How deep a hypoid ring gear meshes with its pinion must be set at assembly, by up to 0.6 mm, in the wrist of a robot. The gear's flat back, 70 mm across, is clamped to the inner ring of a crossed roller bearing with a 35 mm bore, and this part lies between them. Eight M4 screws on a 45 mm circle pass through, with about 4 kN each. On the bearing's other side, the ring rests on a hub shoulder 58 mm across, and the hub's 35 mm spigot runs on through the bearing and the gear. The bearing's outer ring, which doesn't turn along, begins at 66 mm. It runs in grease, and one is fitted in each of 300 robots a year.

One flat ring does it, cut in several thicknesses: from 0.2 to 0.8 mm covers the 0.6 mm of adjustment, and 0.5 is the nominal one. Rolled DC01 shim stock already has an even thickness, so only the outline is cut, by laser. The burr is then stoned off flat, or it would add to the thickness, and the ring is oiled.

I make it 58 mm outside, the same as the hub's shoulder. The clamping force then runs straight through the bearing's ring without bending it, and the edge stays 4 mm clear of the standing outer ring.

The bore of 35.4 mm slips over what fills the bearing. Eight 4.5 mm holes make it one piece that can't slide out of place, where loose washers could. The screws' 32 kN on 1,530 mm² is 21 MPa, so it won't creep and the mesh stays as set.

The model, in build123d:

```python
"""J5 gear shim."""

import math
from typing import NamedTuple
from build123d import *

LEAD = 0.5  # lead-in chamfer of seats and spigots
SHIM = 0.5
PITCH = {3: 0.5, 4: 0.7, 5: 0.8, 6: 1, 8: 1.25, 10: 1.5, 12: 1.75}
CLEARANCE = {3: 3.4, 4: 4.5, 5: 5.5, 6: 6.6, 8: 9, 10: 11, 12: 13.5}
COUNTERBORE = {3: 6.5, 4: 8, 5: 10, 6: 11, 8: 14, 10: 18}


def rightward(y, x=0, z=0):
    return Plane((x, y, z), (1, 0, 0), (0, -1, 0))


def polar(radius, angle, about=(0, 0)):
    return about[0] + radius * math.cos(math.radians(angle)), about[1] + radius * math.sin(math.radians(angle))


def circle(diameter, count, start=0):
    return [polar(diameter / 2, start + 360 * k / count) for k in range(count)]


class Cut(NamedTuple):
    """A feature that goes depth into the face "on", and clears what stands up to rise above it.

    kind: face, back (a face behind a bore), flat and slot (over an outline), seat (a fitting bore), bore, groove (in a bore), spigot, hole, sink, dowel, tap.
    cored: the diameter that is open before it is cut; round a spigot, the diameter that is cleared.
    broken: a hole or tap that stays open to the hand is countersunk.
    """
    kind: str
    on: Plane
    d: float = 0
    depth: float = 0
    at: tuple = ((0, 0),)
    rise: float = 0
    cored: float = 0
    outline: tuple = ()
    broken: bool = False

    @property
    def countersink(self):
        return math.ceil(self.d) + 2 * LEAD

    @property
    def drilled(self):
        """Depth of a tapped hole's core at its full diameter."""
        return self.depth + 1.5 * PITCH[self.d] + 0.3

    @property
    def pilot(self):
        """The drill before the reamer."""
        return round(self.d) - (0.15 if self.d < 13 else 0.25)


class Bolts(NamedTuple):
    """Screws whose heads bear grip above the tapped face "on"."""
    on: Plane
    at: list
    size: int
    grip: float
    length: int
    standard: str = "ISO4762"

    def holes(self, sink=0, through=None):
        under = self.on.offset(self.grip)
        sinks = [Cut("sink", under, COUNTERBORE[self.size], at=self.at, rise=sink)] if sink else []
        return [*sinks, Cut("hole", under, CLEARANCE[self.size], (through or self.grip) + 0.5, self.at)]

    def taps(self, through=0):
        pitch = PITCH[self.size]
        return [Cut("tap", self.on, self.size, through + 2 * pitch if through else self.length - self.grip + 1.6 * pitch, self.at)]


class Bearing(NamedTuple):
    """The sizes of a bearing, which isn't drawn here; track is the diameter at which its rings meet."""
    name: str
    bore: float
    outer: float
    width: float
    track: float
    grams: tuple = ()  # outer ring, inner ring


J5_BEARING = Bearing("bolted crossed roller bearing 35 x 95 x 15, plain holes in both rings", 35, 95, 15, 66, (371, 249))
J5_BEARING_Y = -53
J5_GEAR_Y = J5_BEARING_Y - J5_BEARING.width
HUB_END = J5_GEAR_Y - 4
J5_GEAR_BOLTS = Bolts(rightward(J5_BEARING_Y), circle(45, 8), 4, J5_BEARING_Y - HUB_END, 25)
J5_SHIM_ON = rightward(J5_GEAR_Y)
on = J5_SHIM_ON
inner = J5_BEARING.bore
outer = 58
bolts = J5_GEAR_BOLTS

with BuildPart() as shim:
    with BuildSketch(on):
        Circle(outer / 2)
        Circle(inner / 2 + 0.2, mode=Mode.SUBTRACT)
        if bolts:
            with Locations(*bolts.at):
                Circle(CLEARANCE[bolts.size] / 2, mode=Mode.SUBTRACT)
    extrude(amount=SHIM)

result = shim.part
```
